Frame of a four-row ball carriage on a profile rail 20 wide. y is from the rail's centre, z from a plane 4.6 mm above the bed.
- Table: top at z 25.4, width 44, side datums, four M5 at 32 x 50, full thread to 6 deep.
- Balls 3.969, 16 a row over 66 mm: loaded at y ±10, z 13.4 and 7.2, 45 degree contact; returning at ±17, 13.4 and ±16.58, 4.81.
- Each end cap: 3.93 spigots, 1.8 long, around M2 screws at ±11, 20.2; M2 screws at ±18.1, 9.2.
- Lower retainers: dovetails 1.3/2.5 wide, 0.9 deep, in faces at y ±9.5, z 3.
- Side seals: dovetails 1.6/2.8 wide, 1 deep, upward from z 1 at y ±12.7.
- Upper retainer: top at z 15.95.
- 32 kN down, up or sideways.
- 60,000 a year; no form grinder, no short drawn profile.

The balls need hard raceways and the table needs tough threads, so the steel is 16MnCr5, carburised on the raceways and soft at the threads. Without drawn profile, a forging gives the U shape. I keep one section from end to end, so that one broach stroke cuts the raceways and dovetails, and honing finishes the raceways in place of form grinding.

The raceway radius is 2.064 mm, 0.52 of the ball's diameter. Each raceway runs 57 degrees past its contact line, because lift spreads the legs and moves the contact toward that edge. The last 5 mm before each lead-in is crowned by 0.015 mm to load the balls gradually.

Return bores are 4.4 mm, 0.43 wider than a ball, with 2.8 mm of steel between the upper ones and their raceways. The M5 holes have flat floors 8.8 mm down, 1.0 mm above those bores; a drill point would break through. The sides stand back 0.3 mm below the datum bands, so on the sides only the bands need grinding.

The model, in build123d:

```python
"""Block."""

from math import cos, radians, sin, tan
from build123d import *

RAIL_W, RAIL_H, MOUNT_H, BED_GAP = 20, 18, 30, 4.6
RAIL_GAP = 0.3  # room round the rail
TOP, RAIL_TOP = MOUNT_H - BED_GAP, RAIL_H - BED_GAP
BALL_D = 3.969  # 5/32 inch, picked in steps of 0.002 to set the preload
ROW_Y, UPPER_Z, LOWER_Z = RAIL_W / 2, RAIL_TOP, 7.2  # loaded rows
ROWS = [(UPPER_Z, 45, 0), (LOWER_Z, -45, -20)]  # height, contact angle, slope of the turn
GROOVE_R, RETURN_D, TURN_R = 0.52 * BALL_D, 4.4, 3.5
CROWN_L, CROWN = 5, 0.015  # an arc at each end of a raceway, over which a ball takes up its load
LEAD_IN, LEAD_IN_ANGLE = 0.25, 30  # every mouth of a ball path is opened by more than a cap can stand off
BLOCK_L, BLOCK_W, BOTTOM, EDGE = 66, 44, 1, 0.7
DATUM_H, SIDE_RELIEF = 8.2, 0.3
RECESS_W, RECESS_DEPTH, RECESS_SLOPE = 15.4, 0.5, 30
MOUNT_PITCH, MOUNT_D, MOUNT_SINK = (50, 32), 5, 6.4
MOUNT_THREAD, MOUNT_DRILL, MOUNT_DEPTH = 7.6, 4.2, 8.8  # 6 of full thread and the tap's lead, over a flat floor
LEG_Y, ROOF_Z, ROOT_R = 9.5, 16, 0.8  # the raceways run on 57 degrees past their contact lines
LAND_Y = ROW_Y + RAIL_GAP  # between the two raceways of a leg
KEY_Z, KEY = 3, (1.3, 2.5, 0.9)  # the lower retainer's dovetail: neck, head, depth
FOOT_Y, FOOT = 12.7, (1.6, 2.8, 1)  # the side seal's dovetail
DOVETAIL_R = 0.2  # rounds the corners of their heads
SCREW_D = 2
SCREW_DRILL = 1.6
SEAL_SCREW = (11, 20.2)
CAP_SCREW = (18.1, 9.2)
SEAL_SCREW_THREAD, CAP_SCREW_THREAD, TAP_ROOM = 6.4, 4.8, 1  # with the tap's lead
SPIGOT_D = 4
SPIGOT_H = 1.8
SPIGOT_SEAT = 2
SIDE_SEAL_Y = 14.6
LEAD_IN_L = LEAD_IN / tan(radians(LEAD_IN_ANGLE))
RECESS_FLOOR_W = RECESS_W - 2 * RECESS_DEPTH / tan(radians(RECESS_SLOPE))
MOUNT_HOLES = [(i * MOUNT_PITCH[0] / 2, j * MOUNT_PITCH[1] / 2) for i, j in ((-1, -1), (1, -1), (1, 1), (-1, 1))]
ENDS = [Rot(0, 0, a) * Pos(BLOCK_L / 2, 0, 0) for a in (0, 180)]  # far and near end face, x outward


def both(*points):
    """Points of one side and their mirror images, in order round the section."""
    return [*points, *((-y, z) for y, z in reversed(points))]


def toward(point, length, angle):
    return point[0] + length * cos(radians(angle)), point[1] + length * sin(radians(angle))


RACEWAYS = both(*(toward((ROW_Y, z), BALL_D / 2 - GROOVE_R, contact) for z, contact, _ in ROWS))
RETURNS = both(*(toward((ROW_Y, z), 2 * TURN_R, slope) for z, _, slope in ROWS))


def dovetail(neck, head, depth):
    """Widens upward from its neck on the origin, and runs on a little below."""
    flare = (head - neck) / 2 / depth
    with BuildSketch() as section:
        Polygon(*both((neck / 2 - flare * DOVETAIL_R, -DOVETAIL_R), (head / 2, depth)), align=None)
        fillet(section.vertices().group_by(Axis.Y)[-1], DOVETAIL_R)
    return section.sketch


def channel_section(stock=0):
    """The rail channel with its raceways, and the dovetails for lower retainers and side seals."""
    key, foot = dovetail(*KEY), dovetail(*FOOT)
    with BuildSketch() as section:
        with Locations((LEG_Y, KEY_Z)):
            add(key, rotation=-90)
        with Locations((FOOT_Y, BOTTOM)):
            add(foot)
        mirror(about=Plane.YZ)
        Rectangle(2 * SIDE_SEAL_Y, 2 * BOTTOM - DOVETAIL_R)
        RectangleRounded(2 * LEG_Y, 2 * ROOF_Z, ROOT_R)
        Polygon(*both((LAND_Y, LOWER_Z), (LAND_Y, UPPER_Z)), align=None)
        with Locations(*RACEWAYS):
            Circle(GROOVE_R - stock)
    return section.sketch


def block_section():
    datum, foot, channel = BLOCK_W / 2, EDGE + SIDE_RELIEF, channel_section()
    with BuildSketch() as section:
        Polygon(*both((datum - foot, BOTTOM), (datum, BOTTOM + foot), (datum, TOP - EDGE), (datum - EDGE, TOP),
                      (RECESS_W / 2, TOP), (RECESS_FLOOR_W / 2, TOP - RECESS_DEPTH)), align=None)
        add(channel, mode=Mode.SUBTRACT)
        with Locations(*both((BLOCK_W - SIDE_RELIEF, 0))):  # the sides stand back under the datum bands
            RectangleRounded(BLOCK_W, 2 * (TOP - DATUM_H), ROOT_R, mode=Mode.SUBTRACT)
    return section.sketch


def raceway_end():
    """Crown and lead-in, down from the block's end at z = 0."""
    with BuildPart() as relief:
        with BuildSketch(Plane.XZ):
            with BuildLine():
                crown = TangentArc((GROOVE_R, -LEAD_IN_L - CROWN_L), (GROOVE_R + CROWN, -LEAD_IN_L), tangent=(0, 1))
                Polyline(crown @ 1, (GROOVE_R + LEAD_IN, 0), (0, 0), (0, -LEAD_IN_L - CROWN_L), crown @ 0)
            make_face()
        revolve(axis=Axis.Z)
    return relief.part


def drilled(d, depth):
    """A blind hole down from z = 0 that ends in the drill's 118 degree point."""
    with BuildPart() as hole:
        with BuildSketch(Plane.XZ):
            Polygon((0, 0), (0, -depth - 0.3 * d), (d / 2, -depth), (d / 2, 0), align=None)
        revolve(axis=Axis.Z)
    return hole.part


seal_hole, cap_hole = (drilled(SCREW_DRILL, thread + TAP_ROOM) for thread in (SEAL_SCREW_THREAD, CAP_SCREW_THREAD))
relief = raceway_end()
with BuildPart() as block:
    with BuildSketch(Plane.YZ):
        add(block_section())
    extrude(amount=BLOCK_L / 2, both=True)
    with Locations(*((x, y, TOP) for x, y in MOUNT_HOLES)):
        CounterSinkHole(MOUNT_D / 2, MOUNT_SINK / 2, MOUNT_THREAD, 90)
        Hole(MOUNT_DRILL / 2, MOUNT_DEPTH)
    for end in ENDS:
        with Locations(end * Plane.YZ.location):
            with Locations(*RACEWAYS):
                add(relief, mode=Mode.SUBTRACT)
            with Locations(*RETURNS):
                CounterSinkHole(RETURN_D / 2, RETURN_D / 2 + LEAD_IN, BLOCK_L / 2, 2 * LEAD_IN_ANGLE)
            with Locations(*both(SEAL_SCREW)):
                CounterBoreHole(SCREW_D / 2, SPIGOT_D / 2, SPIGOT_SEAT, SEAL_SCREW_THREAD)
                CounterSinkHole(SPIGOT_D / 2, SPIGOT_D / 2 + LEAD_IN, SPIGOT_H, 90)
                add(seal_hole, mode=Mode.SUBTRACT)
            with Locations(*both(CAP_SCREW)):
                Hole(SCREW_D / 2, CAP_SCREW_THREAD)
                add(cap_hole, mode=Mode.SUBTRACT)

result = block.part
```
